- Holds a lying capacitor can down on a steel plate.
- Datum: plate top z 0; x 0 under the can's axis.
- Can: 60 mm across, up to 0.53 kg. Its axis must end up at z 33.
- Under it lies a rubber pad of 40 Shore A, 30 mm wide, 40 mm long and 4 mm thick, adhesive on both faces, to be squeezed to 3 mm.
- M4 threads in the plate at x ±38.5.
- More cans lie alongside at 76 mm pitch. Their holders share the gaps, each offset 30 mm along the axis from the next.
- Transport shock 10 g: 52 N upwards.
- Dry, indoors, 0 to 35 °C.
- 4,500 a year, the same for every can length.

A bow that fits the can's diameter works for any length, so one piece covers all cans. It is cut by laser from 1 mm galvanised steel, its feet folded and the bow rolled.

- The inside radius is 30 mm about z 33. With the feet tight on the plate, the can cannot sit higher, and the pad is squeezed by its 1 mm without any setting.
- The strap is 25 mm wide, which leaves 5 mm to the next one at a 30 mm offset.
- Feet reach x ±44.5, with 4.5 mm holes at ±38.5.
- The foot's bend is the weak place. The shock puts 26 N on each leg, 4 mm from the screw head's edge: 26 × 4 / (25 × 1²/6) = 25 MPa. The pad's steady push weighs more. The round can sinks into it over a width of 15.4 mm, by 0.67 mm on average. At 1.7 MPa for 40 Shore A that is 1.7 × 0.67/4 × 15.4 × 40 = 175 N, if the rubber can spread freely.
- Stuck on both faces, the pad cannot. Its shape factor, the loaded area over the free edge, is 15.4 × 40 / (2 × (15.4 + 40) × 4) = 1.4, which makes it 1 + 2 × 0.85 × 1.4² = 4.3 times as stiff. It pushes with about 750 N, or 375 N and 360 MPa on each leg, and the shock makes that 385 MPa. Soft galvanised steel may yield from 140 MPa, so the foot as drawn is too weak: it would bend and let the can rise.
- The sheet must be 2 mm thick. The leg's middle is then 3.5 mm from the screw head's edge: (375 + 26) × 3.5 / (25 × 2²/6) = 84 MPa. The push must still be measured on a can pressed in by 1 mm before the strap is made: above 1,280 N, the shock would take even this foot past 140 MPa.
- Inner bend radii equal the sheet's thickness, to avoid cracks.

The model, in FreeCAD:

```python
"""Strap."""

import FreeCAD as App
import Part
from FreeCAD import Vector
import math

can_d = 60
pad_t = 4
pad_squeeze = 1
can_z = pad_t - pad_squeeze + can_d / 2
strap_t, strap_w, strap_half, strap_hole = 1, 25, 44.5, 38.5


def both(x, y):
    return [(-x, y), (x, y)]


def bore(x, y, z, length, d):
    return Part.makeCylinder(d / 2, length, Vector(x, y, z))


r, t = can_d / 2, strap_t


def point(x, z):
    return Vector(x, -strap_w / 2, z)


def line(a, b):
    return Part.LineSegment(a, b).toShape()


def arc(a, b, c):
    return Part.Arc(a, b, c).toShape()


def outline(radius, z, bend, s):
    """One face of the strap, from foot to foot over the can, towards +x (s=1) or -x (s=-1)."""
    mid = bend * (1 - math.sqrt(0.5))
    foot1, foot2 = point(-s * (radius + bend), z), point(s * (radius + bend), z)
    leg1, leg2 = point(-s * radius, z + bend), point(s * radius, z + bend)
    top1, top2 = point(-s * radius, can_z), point(s * radius, can_z)
    return [
        line(point(-s * strap_half, z), foot1),
        arc(foot1, point(-s * (radius + mid), z + mid), leg1),
        line(leg1, top1),
        arc(top1, point(0, can_z + radius), top2),
        line(top2, leg2),
        arc(leg2, point(s * (radius + mid), z + mid), foot2),
        line(foot2, point(s * strap_half, z)),
    ]


edges = outline(r, 0, 2 * t, 1)
edges.append(line(point(strap_half, 0), point(strap_half, t)))
edges += outline(r + t, t, t, -1)
edges.append(line(point(-strap_half, t), point(-strap_half, 0)))
section = Part.Face(Part.Wire(edges))

strap = section.extrude(Vector(0, strap_w, 0))
for x, y in both(strap_hole, 0):
    strap = strap.cut(bore(x, y, 0, t, 4.5))

result = strap
Part.show(result)
```
